Design the outer half of a box-shaped boom arm for a ship's lifting frame. Distances are from the arm's outer end.

- The arm is 2990 mm long. Closed, it measures 400 mm high and 200 mm wide outside.
- The inner half meets this one edge to edge on the arm's middle plane.
- Stiffeners and cross tubes must be welded inside before the arm is closed.
- Two cross tubes, 133 mm outside, end flush with the outer wall at mid-height, at 1060 and 1560.
- Load: 70 kN downward at 555, half the weight of the vehicle and of the docking head that holds it. A lifting cylinder supports the arm at 2010, and a hinge lies beyond its inner end.
- Plates close both ends.
- Open deck and salt spray.
- Need: 20 a year.

The inside has to stay open for welding, which rules out a ready-made tube. A channel with a 400 mm web and 100 mm flanges gives half the box, and puts the two closing seams on the middle plane of top and bottom.

It is laser-cut from 10 mm S355 and bent twice on the brake, with a 20 mm inside radius. At the cylinder the arm carries 70 x 1.455 = 102 kNm. The closed box has a section modulus of about 1.13 million mm³, so the stress is 90 MPa, with room for the sea's shocks.

Two 135 mm holes in the web take the 133 mm cross tubes with 2 mm to spare, so the tubes can be welded from outside. Rolled tube may measure 1% over, 134.3 mm, and would miss a 133.2 mm hole by 1.1 mm; here it still has 0.7 mm. A tube 1% under leaves a gap of 1.7 mm all round, which the weld fills. The inner half goes over the same tubes, so its designer is asked for 135 mm holes too. The channel's end rims and the tube holes have 0.5 mm chamfers.

CAD program (FreeCAD, mm):

```python
"""Outer arm channel."""

import FreeCAD as App
import Part
from FreeCAD import Vector
import math

TUBE_ROOM = 2  # a cut hole is this much wider than the nominal tube that is welded into it, as rolled tube may measure 1% over
EDGE_BREAK = 0.5
ARM_W, ARM_H, ARM_WALL = 200, 400, 10  # width, height and wall of the closed box, which is bent from plate
ARM_BEND = 20
ARM_ROOT, ARM_LENGTH = -295, 2990
ARM_TIP = ARM_ROOT - ARM_LENGTH
SLEEVE_D, SLEEVE_X = 133, (-2225, -1725)


def bore(shape, d, depth, *mouths):
    return shape.cut([Part.makeCylinder(d / 2, depth, mouth, Vector(0, 0, -1)) for mouth in mouths])


def break_ends(tube):
    """Chamfers the rim at both ends of a length; on this open channel that is the whole outline, inside as well."""
    ends = [e for e in tube.Edges if min(abs(e.CenterOfMass.x - x) for x in (ARM_TIP, ARM_ROOT)) < 1e-3]
    return tube.makeChamfer(EDGE_BREAK, ends)


def channel_side(inset):
    """One side of the plate at the arm's outer end, from flange to flange."""
    y, z, top = ARM_H / 2 - inset, inset, ARM_W / 2
    bend = ARM_BEND + ARM_WALL  # outer radius, and the height of the bend's centre
    yc = ARM_H / 2 - bend
    r = bend - inset
    m = r * math.sqrt(0.5)

    def p(py, pz):
        return Vector(ARM_TIP, py, pz)

    return [
        Part.LineSegment(p(-y, top), p(-y, bend)).toShape(),
        Part.Arc(p(-y, bend), p(-yc - m, bend - m), p(-yc, z)).toShape(),
        Part.LineSegment(p(-yc, z), p(yc, z)).toShape(),
        Part.Arc(p(yc, z), p(yc + m, bend - m), p(y, bend)).toShape(),
        Part.LineSegment(p(y, bend), p(y, top)).toShape(),
    ]


def flange_edge(side):
    """The plate's edge on top of one flange."""
    return Part.LineSegment(
        Vector(ARM_TIP, side * ARM_H / 2, ARM_W / 2),
        Vector(ARM_TIP, side * (ARM_H / 2 - ARM_WALL), ARM_W / 2),
    ).toShape()


def arm_channel():
    """Half an arm: the web lies on z = 0, the flanges rise to the arm's middle plane. x counts from the hinge, so the arm's outer end is at x = -3285."""
    outside, inside = channel_side(0), channel_side(ARM_WALL)
    profile = Part.Face(Part.Wire(outside + [flange_edge(1)] + inside[::-1] + [flange_edge(-1)]))
    part = profile.extrude(Vector(ARM_LENGTH, 0, 0))
    part = break_ends(part)
    part = bore(part, SLEEVE_D + TUBE_ROOM, ARM_WALL, *(Vector(x, 0, ARM_WALL) for x in SLEEVE_X))
    rims = [e for e in part.Edges if isinstance(e.Curve, Part.Circle) and abs(e.CenterOfMass.z) < 1e-3]
    return part.makeChamfer(EDGE_BREAK, rims)


result = arm_channel()
Part.show(result)
```
